The soft tread of a mecanum roller gives a small robot its grip and decides how smoothly it runs.

- The wheel has nine rollers, their axes 24 mm from the axle and turned 45 degrees to it. Together they must roll as a 30 mm radius circle, with no bump where one hands over to the next.
- It stays for good on a nylon core 27.4 mm long, 6.6 mm across in the middle and tapering to 5.4 mm at the ends.
- Fixed faces stand 28 mm apart beyond the core's ends; the tread must not touch them.
- It carries 2.5 N rolling, and up to 84 N when leaned on.
- School floors and tables.
- 72,000 pieces a year.

Grip calls for a soft material and permanence for a bond, so the tread is TPE moulded straight over the nylon core, in a mould parted round the roller's middle. It must be a grade made to bond to nylon 6 (PA6): common TPE does not stick to it, and on a smooth round core the tread would then turn.

The rolling circle fixes the profile. In the middle the radius is 30 - 24 = 6 mm. Toward the ends the slanted axis moves away from the axle, so the barrel must thin: one arc of about 54.5 mm radius, down to 4.3 mm at 13.5 mm from the middle, keeps the contact on the 30 mm circle.

With nine rollers each must carry 20 degrees either side. On this arc that puts the handover about 13.2 mm from the middle, so the full 27 mm length is needed, and the end edges are rounded by only 0.5 mm.

The core stands 0.2 mm proud at each end, which keeps the tread off the fixed faces. The TPE is 2.7 mm thick in the middle and 1.6 mm at the ends, before rounding.

CAD program (build123d, mm):

```python
"""Roller tyre."""

from build123d import *

ROLLER_R, ROLLER_END_R, TYRE_L = 6, 4.3, 27                 # this barrel rolls on the wheel's circle
CORE_L, CORE_D, CORE_END_D = 27.4, 6.6, 5.4


def turned(profile):
    """A profile of (radius, z) revolved about z; a third number rounds that corner."""
    with BuildPart() as p:
        with BuildSketch(Plane.XZ) as s:
            with BuildLine():
                Polyline(*[corner[:2] for corner in profile], close=True)
            make_face()
            for r, z, rounding in (corner for corner in profile if len(corner) == 3):
                fillet(s.vertices().sort_by_distance((r, z, 0))[0], rounding)
        revolve(axis=Axis.Z)
    return p.part


def core_outside():
    return turned([(0, -CORE_L / 2), (CORE_END_D / 2, -CORE_L / 2), (CORE_D / 2, 0), (CORE_END_D / 2, CORE_L / 2), (0, CORE_L / 2)])


with BuildPart() as p:
    with BuildSketch(Plane.XZ) as s:
        with BuildLine():
            ThreePointArc((ROLLER_END_R, -TYRE_L / 2), (ROLLER_R, 0), (ROLLER_END_R, TYRE_L / 2))
            Polyline((ROLLER_END_R, TYRE_L / 2), (0, TYRE_L / 2), (0, -TYRE_L / 2), (ROLLER_END_R, -TYRE_L / 2))
        make_face()
        fillet(s.vertices().group_by(Axis.X)[-1], 0.5)
    revolve(axis=Axis.Z)
    add(core_outside(), mode=Mode.SUBTRACT)

result = p.part
```
